Two upright pins carry the idler gears of a servo, and each needs a footing in the plastic case. Please design that footing, one part for both places; at two per servo we use 400,000 a year.

The pin is a hardened roller, 1.5 across. It is pressed in from above to a set height, ends 1.35 below the footing's top and must stand firm without other fixing. The heavier-loaded pin pushes sideways here with about 80 N at stall.

A steel gear runs directly on top of the footing, greased, so the top must stand 0.1 above the plastic. The plastic around it allows a pocket up to 3.2 across and 1.7 deep, moulded to suit.

Pressed straight into plastic, the pin would bear with 80 / (1.5 × 1.35) = 40 MPa. A bush 3 across spreads that to 80 / (3 × 1.6) = 17 MPa, and gives the gear a metal face to run on.

C360 brass turns quickly from bar, takes a knurl and runs well against steel. The bush is 1.7 long: 1.6 in the pocket and 0.1 proud. Its outside is knurled to hold in the plastic, and the lowest 0.2 tapers from 3.0 to 2.8 across, so it starts straight.

The bore is sized to 1.47, an interference of 0.03 that grips the pin. It goes right through, so the pin's height is set by the press and not by a floor. A countersink of 1.85 at the top guides the pin in.

The model, in build123d:

```python
"""Deck bush."""

from build123d import *

PIN_MOUTH_D = 1.85
PIN_SEAT_D = 1.47
DECK_BUSH_D = 3
DECK_BUSH_L = 1.7
BUSH_TAPER = 0.1
BUSH_TAPER_L = 0.2
UP = (Align.CENTER, Align.CENTER, Align.MIN)


def turned(*points):
    """A solid of revolution about z from its half section, given as (diameter, z)."""
    with BuildPart() as body:
        with BuildSketch(Plane.XZ):
            Polygon(*[(d / 2, z) for d, z in points], align=None)
        revolve(axis=Axis.Z)
    return body.part


def countersink(mouth_d, z, way=1):
    """A cone of 90 degrees sunk into the upper (way 1) or lower (-1) end z."""
    return turned((0, z), (mouth_d, z), (0, z - way * mouth_d / 2))


d = DECK_BUSH_D
length = DECK_BUSH_L
bore = PIN_SEAT_D

# knurled outside, drawn smooth
with BuildPart() as bush:
    add(turned((0, 0), (d - 2 * BUSH_TAPER, 0), (d, BUSH_TAPER_L), (d, length), (0, length)))
    Cylinder(bore / 2, length, align=UP, mode=Mode.SUBTRACT)
    add(countersink(PIN_MOUTH_D, length), mode=Mode.SUBTRACT)

result = bush.part
```
